A microphone mount ends in a fork, and this part links the fork to the stand. Origin on the pivot, pivot along Y, stand along Z.

- Fork: gap 5.92 mm, cheeks 7.7 mm in radius, root 7.7 mm from the pivot, M5 bolt. On one side a nut boss of radius 6.2 reaches Y 9.5. On the other, a knob's hub of radius 6.2 reaches Y -17.7, where its wings begin.
- Two friction washers, 12 mm outside, 5.3 mm bore and 1 mm thick, turn with this part and rub on the cheeks.
- Stand side: a brass insert threaded 5/8-27 (15.875 mm), 19 mm outside and 13 mm long, with a waist 2 mm wide and 0.5 mm deep, 5 mm from its inner end.
- It swings at least 150° and carries 1 N m.
- 20,000 pieces a year.

This is a tongue with a cup on top, moulded in glass-filled nylon, PA6-GF30, round the brass insert. Plastic flows into the insert's waist and anchors it lengthwise. Against turning, a round, smooth insert would have only the grip of the shrunk plastic, and could work loose when the stand is screwed on or off. So the cup is drawn round an insert with a straight knurl, which the plastic fills: 60 grooves of 90°, 0.4 mm deep and about 1 mm apart. If the stand turns the insert with 10 N m, the plastic ridges bear about 4 MPa. A knurl as deep as the waist, 0.5 mm, would take about half of the waist's shoulders away; at 0.4 mm two thirds of them stay. The insert's designer is asked to cut this knurl over the insert's whole length, within its 19 mm.

The tongue is 5 mm thick with a radius of 7.2 mm. Each face has a recess 0.6 mm deep for a washer, which is glued in. Over the washers it measures 5.8 mm, so it slips into the 5.92 mm gap.

The tongue's flanks are 7.2 mm from the pivot and the fork's root 7.7 mm, so it turns 3.5° past square each way before it stops: 187° in all. At the neck, 14.4 by 5 mm, 1 N m gives about 6 MPa.

The cup starts 8.8 mm from the pivot, clear of the cheeks, and is 25.6 mm across at its widest, so it stays inside the wings. Below the insert it is hollow for about 5 mm, which keeps the plastic there from getting too thick.

The model, in FreeCAD:

```python
"""Swivel."""

import math

import FreeCAD as App
import Part
from FreeCAD import Vector

DRAFT = 1
TONGUE_R = 7.2
TONGUE_T = 5
BOLT_HOLE = 5.3
FRICTION_R = 6
FRICTION_SINK = 0.6
FRICTION_SEAT = TONGUE_T / 2 - FRICTION_SINK
SWIVEL_L = 30
SWIVEL_R = 12.8
CUP_Z = 8.5
STAND_D = 15.875
INSERT_R, INSERT_H = 9.5, 13
WAIST_Z, WAIST_W, WAIST_DEPTH = 5, 2, 0.5  # anchors the insert in the cup
KNURL_GROOVES, KNURL_DEPTH = 60, 0.4  # keeps the insert from turning; shallower than the waist

ORIGIN = Vector(0, 0, 0)
Y = Vector(0, 1, 0)
Z = Vector(0, 0, 1)


def turned(*points):
    """Revolves a polygon of (radius, height) about Z."""
    corners = [Vector(r, 0, z) for r, z in points]
    return Part.Face(Part.makePolygon(corners + corners[:1])).revolve(ORIGIN, Z, 360)


def annulus(outer, inner, height):
    return Part.makeCylinder(outer, height).cut(Part.makeCylinder(inner, height))


def line(start, end):
    return Part.LineSegment(Vector(start[0], 0, start[1]), Vector(end[0], 0, end[1])).toShape()


def arc(start, middle, end):
    return Part.Arc(*[Vector(x, 0, z) for x, z in (start, middle, end)]).toShape()


def friction_seats():
    """The recesses in both faces of the tongue."""
    root = TONGUE_T / 2 + 1
    depth = root - FRICTION_SEAT
    radius = FRICTION_R + 0.1
    seat = Part.makeCone(
        radius,
        radius - depth * math.tan(math.radians(DRAFT)),
        depth,
        Vector(0, root, 0),
        Vector(0, -1, 0),
    )
    return seat.fuse(seat.mirror(ORIGIN, Y))


def stand_insert_blank():
    waist = annulus(INSERT_R, INSERT_R - WAIST_DEPTH, WAIST_W).translated(Vector(0, 0, WAIST_Z))
    # squares, each with a corner toward the axis
    square = Part.makePolygon([
        Vector(INSERT_R + KNURL_DEPTH, 0, -1),
        Vector(INSERT_R, KNURL_DEPTH, -1),
        Vector(INSERT_R - KNURL_DEPTH, 0, -1),
        Vector(INSERT_R, -KNURL_DEPTH, -1),
        Vector(INSERT_R + KNURL_DEPTH, 0, -1),
    ])
    groove = Part.Face(square).extrude(Vector(0, 0, INSERT_H + 2))
    knurl = [groove.rotated(ORIGIN, Z, i * 360 / KNURL_GROOVES) for i in range(KNURL_GROOVES)]
    return Part.makeCylinder(INSERT_R, INSERT_H).cut(waist).cut(knurl)


floor = SWIVEL_L - INSERT_H

cup_profile = Part.Wire([
    line((0, CUP_Z + 0.3), (0, SWIVEL_L)),
    line((0, SWIVEL_L), (SWIVEL_R - 0.5, SWIVEL_L)),
    line((SWIVEL_R - 0.5, SWIVEL_L), (SWIVEL_R, SWIVEL_L - 0.5)),
    arc((SWIVEL_R, SWIVEL_L - 0.5), (12.2, 22), (11, 14.5)),
    arc((11, 14.5), (9.4, 11), (6.5, CUP_Z + 0.6)),
    line((6.5, CUP_Z + 0.6), (0, CUP_Z + 0.3)),
])
cup = Part.Face(cup_profile).revolve(ORIGIN, Z, 360)

# tongue, whose flanks stop on the fork's root
tongue_profile = Part.Wire([
    arc((-TONGUE_R, 0), (0, -TONGUE_R), (TONGUE_R, 0)),
    line((TONGUE_R, 0), (TONGUE_R, CUP_Z + 2)),
    line((TONGUE_R, CUP_Z + 2), (-TONGUE_R, CUP_Z + 2)),
    line((-TONGUE_R, CUP_Z + 2), (-TONGUE_R, 0)),
])
tongue = Part.Face(tongue_profile).extrude(Vector(0, TONGUE_T, 0))
tongue.translate(Vector(0, -TONGUE_T / 2, 0))
tongue = tongue.cut(Part.makeCylinder(BOLT_HOLE / 2, TONGUE_T + 2, Vector(0, -TONGUE_T / 2 - 1, 0), Y))

result = (
    cup.fuse(tongue)
    .cut(friction_seats())
    .cut(stand_insert_blank().translated(Vector(0, 0, floor)))
    .cut(turned((0, floor), (STAND_D / 2 - 1, floor), (STAND_D / 2 - 1.5, CUP_Z + 4), (0, CUP_Z + 3)))
    .removeSplitter()
)
Part.show(result)
```
